A coil spring in a toy's overload clutch needs a fixed stop on its shaft.

- Shaft: plain ground steel pin, 2.0 mm across, with no groove or shoulder. The stop turns with it.
- Spring: 4.6 mm outside diameter, of 0.45 mm wire in one clutch and 0.4 mm in the other. The stiffer one pushes with 5.4 N at rest and about 6 N each time the clutch slips, the other with 3.3 N at rest.
- Position: the spring's seat lies 9.0 mm from the end of the clutch gear. A bearing boss begins 13.2 mm from that end at the nearest.
- The seat's position sets the slip torque, so it must not creep along the pin.
- Grease is present.
- Two in each toy, 200,000 a year.

The pin has nothing to lock onto, so the stop has to grip by itself. It is a ring with a 1.95 mm bore, pressed onto the 2 mm pin. Pressing it to a gauge also sets the spring's length, with no extra part.

A length of 4 mm, spigot included, gives about 23 mm² of grip. The spring's 6 N is then only 0.26 MPa along the pin, which leaves room for the plastic to relax. Only 3 mm of it lies behind the spring's seat, which leaves 1.2 mm to the bearing boss.

The outside is 5.1 mm across, just over the spring's 4.6, so the last coil sits wholly on the face only while the spring is centred. The pin alone doesn't centre it: the spring of 0.4 mm wire is 3.8 mm across inside and could shift 0.9 mm there, but the face has only 0.25 mm to spare. So the ring has a spigot on the spring's side, 3.4 mm across and 1 mm long, which holds the shift to 0.2 mm. The spring is slipped over the spigot before the two go onto the pin, since a coil that leans on the pin would be caught under the spigot's tip. The bore runs through the spigot, and a lead-in at the mouth helps the pin to enter without shaving the bore.

Acetal is springy enough to keep its hold and takes no harm from grease. Injection moulding makes the ring in one shot with no later work.

The part in CadQuery (millimetres):

```python
"""Spring collar. z = 0 is the spring's seat, 9.0 mm from the end of the clutch gear, and z runs on toward the bearing boss."""

import cadquery as cq

TIGHT = 0.05
SHAFT_D = 2
COLLAR_D, COLLAR_T = 5.1, 3
SPIGOT_D, SPIGOT_LENGTH = 3.4, 1  # centres the spring, which is 3.7 or 3.8 across inside
LEAD = 0.3

SHAFT_FIT = SHAFT_D - TIGHT

collar = (
    cq.Workplane("XY")
    .circle(COLLAR_D / 2)
    .extrude(COLLAR_T)
    .faces("<Z")
    .workplane()
    .circle(SPIGOT_D / 2)
    .extrude(SPIGOT_LENGTH)
    .faces("<Z")
    .workplane()
    .hole(SHAFT_FIT)
    .faces("<Z")
    .edges(cq.selectors.RadiusNthSelector(0))
    .chamfer(LEAD)
)

result = collar
```
